We need a cover for the lower end of a micro servo, 300,000 a year. Take the middle of its underside as datum, z up, y toward the lead. It meets a case of 12.1 x 23, corners R0.7, at z 6.7. Two tongues of that case, 0.4 thick and 15.6 long, reach 0.45 down into it at x ±5.25. Inside lies a circuit board, 9.5 wide, from z 3.0 to 3.8, with parts up to 1.6 high beneath it; the motor rests on its back at y -6.05 and must not push it down. The position sensor, Ø9 at y 5.4, has its back at z 12.6. It must be held up against 20 N, and the board has side slots there, 1.6 wide, running in to x ±2.9. Four 1.2 mm screws enter from below at x ±4.45, y ±9.9. Their heads, Ø2.2 x 0.9, may not stand out below.

The 20 N under the sensor shapes this cover. Two pillars rise 11.45 from the floor, pass through the board's slots and touch the sensor's back. Each carries 10 N on about 0.9 mm² of its tip, or 11 MPa, which ABS bears well. Webs tie their lower part to the side walls, because pillars this slim could bend.

The rest is a shallow moulded tray with a 1.15 floor and walls of 1.0 to 1.1, parted at the rim. The floor leaves 1.85 under the board for its parts. Four short ribs end 0.1 below the board's edges, so the motor can't push it further.

Each corner has a relief 1.1 high outside for a screw head. Over it a post runs up to the rim, so 5.6 of plastic takes the screw's pull, and a hump round the post's foot keeps about 1 mm between the relief and the inside. Rebates in the side walls take the tongues with 0.1 of play.

The model, in build123d:

```python
"""Bottom cover."""

from build123d import *

WIDTH = 12.1
LENGTH = 23.0  # passes the 23.5 x 12.7 panel opening of the 9 g class
CORNER_R = 0.7
BOTTOM_EDGE_R = 0.5
SEAM_LOW = 6.7
SEAM_BREAK = 0.1
COVER_DRAFT = 1.0
CASE_DRAFT = 0.5
RELIEF_R, RELIEF_H, RELIEF_DRAFT = 1.35, 1.1, 8.0
WALL = 0.98
END_WALL = 1.1  # at both ends
CASE_WALL = 1.0
FLOOR = 1.15
INSIDE_R, ROOT_R = 0.35, 0.2  # upright corners, and where a wall meets a floor
LAP_PLAY = 0.1
GEAR_DECK, GEAR_DECK_T = 16.75, 0.95  # of the case, over sensor and motor
SEAT_TOP = GEAR_DECK - GEAR_DECK_T
TONGUE_T, TONGUE_H, TONGUE_L = 0.4, 0.45, 15.6
RIB_T, RIB_REACH, RIB_Y, RIB_GAP = 0.9, 0.8, (-6.3, 3.2), 0.1  # under the board
PILLAR_X, PILLAR_T, PILLAR_L = 3.7, 1.2, 1.85  # under the potentiometer: the middle of the inner end, and the section
SCREW_X, SCREW_Y = 8.9, 19.8  # centres
COVER_HOLE = 1.4
POST_R = 1.55
END_PLAY = 0.1
OUTPUT_Y = 5.4
MOTOR_L = 12.0
POT_H = 3.2
POT_BACK = SEAT_TOP - POT_H
BOARD_T = 0.8
BOARD_BACK = SEAT_TOP - MOTOR_L
ON_BASE = (Align.CENTER, Align.CENTER, Align.MIN)


def level(z):
    return Plane.XY.offset(z)


def downward(z):
    return Plane((0, 0, z), x_dir=(1, 0, 0), z_dir=(0, 0, -1))


def drafted(outline, start, end, angle, end_r=0):
    """A prism on each face of the outline, from height start to height end, narrowing by the draft angle on the way."""
    plane = level(start) if end > start else downward(start)
    prisms = []
    for face in outline.faces():
        with BuildPart() as prism:
            extrude(level(start) * face, amount=abs(end - start), dir=plane.z_dir)
            draft([f for f in prism.faces() if abs(f.normal_at().Z) < 0.5], plane, angle)
            if end_r:
                fillet(prism.edges().group_by(Axis.Z)[-1 if end > start else 0], end_r)
        prisms.append(prism.part)
    return prisms


def corner_posts(radius):
    """Four posts round the case screws, each running out into its corner."""
    with BuildSketch() as posts:
        with GridLocations(SCREW_X + 2 * radius, SCREW_Y + 2 * radius, 2, 2):
            RectangleRounded(4 * radius, 4 * radius, radius)
    return posts.sketch


def room(width, length, post_r):
    """The inside of a shell, between its walls and its screw posts."""
    posts = corner_posts(post_r)
    with BuildSketch() as inside:
        Rectangle(width, length)
        add(posts, mode=Mode.SUBTRACT)
        fillet([v for v in inside.vertices() if abs(v.X) > width / 2 - 1e-4 or abs(v.Y) > length / 2 - 1e-4], INSIDE_R)
    return inside.sketch


def tongues(play):
    """The laps of the lower seam, one along each side."""
    with BuildSketch() as laps:
        with GridLocations(WIDTH - 2 * CASE_WALL + TONGUE_T, 0, 2, 1):
            Rectangle(TONGUE_T + 2 * play, TONGUE_L + 2 * play)
    return laps.sketch


inside = room(WIDTH - 2 * CASE_WALL, LENGTH - 2 * END_WALL, POST_R)
reliefs, humps, rebates = corner_posts(RELIEF_R), corner_posts(RELIEF_R + WALL), tongues(LAP_PLAY)
with BuildPart() as cover:
    with BuildSketch(downward(SEAM_LOW)):
        RectangleRounded(WIDTH, LENGTH, CORNER_R)
    extrude(amount=SEAM_LOW, taper=CASE_DRAFT)
    # Corner reliefs for the screw heads; one radius runs round them and the base
    add(drafted(reliefs, 0, RELIEF_H, RELIEF_DRAFT), mode=Mode.SUBTRACT)
    at_walls = lambda e: abs(e.center().X) > (WIDTH - CORNER_R) / 2 or abs(e.center().Y) > (LENGTH - CORNER_R) / 2
    low = [e for e in cover.edges() if all(v.Z < RELIEF_H + 1e-4 for v in e.vertices())]
    fillet([e for e in low if at_walls(e) or e.center().Z < 1e-4], BOTTOM_EDGE_R)
    # Room for the board, with a hump over each relief
    add(drafted(inside, SEAM_LOW, FLOOR, COVER_DRAFT, ROOT_R), mode=Mode.SUBTRACT)
    with BuildSketch(level(FLOOR)):
        add(humps)
        add(reliefs, mode=Mode.SUBTRACT)
        Rectangle(WIDTH - CASE_WALL, LENGTH - CASE_WALL, mode=Mode.INTERSECT)
    extrude(amount=RELIEF_H + WALL - FLOOR)
    # Ribs that back the board, and through it the motor
    with Locations([(0, y, FLOOR) for y in RIB_Y]), GridLocations(WIDTH - 1.5 * CASE_WALL - RIB_REACH, 0, 2, 1):
        Box(RIB_REACH + CASE_WALL / 2, RIB_T, BOARD_BACK - BOARD_T - RIB_GAP - FLOOR, align=ON_BASE)
    # Two pillars, webbed to the walls, keep the potentiometer in its seat and take the push on it
    with BuildSketch(mode=Mode.PRIVATE) as pillars:
        with Locations((0, OUTPUT_Y)), GridLocations(2 * PILLAR_X + PILLAR_L - PILLAR_T, 0, 2, 1):
            SlotOverall(PILLAR_L, PILLAR_T)
    add(drafted(pillars.sketch, FLOOR, POT_BACK, CASE_DRAFT, SEAM_BREAK))
    with BuildSketch(mode=Mode.PRIVATE) as webs:
        with Locations((0, OUTPUT_Y)), GridLocations(WIDTH - 2 * CASE_WALL - PILLAR_T / 2, 0, 2, 1):
            Rectangle(PILLAR_T, RIB_T + END_PLAY)
    add(drafted(webs.sketch, FLOOR, SEAM_LOW - TONGUE_H - LAP_PLAY, CASE_DRAFT))
    # Rebates for the tongues, and screw holes
    extrude(level(SEAM_LOW) * rebates, amount=-TONGUE_H - LAP_PLAY, mode=Mode.SUBTRACT)
    with BuildSketch(downward(SEAM_LOW)):
        with GridLocations(SCREW_X, SCREW_Y, 2, 2):
            Circle(COVER_HOLE / 2)
    extrude(amount=SEAM_LOW - RELIEF_H, taper=CASE_DRAFT, mode=Mode.SUBTRACT)

result = cover.part
```
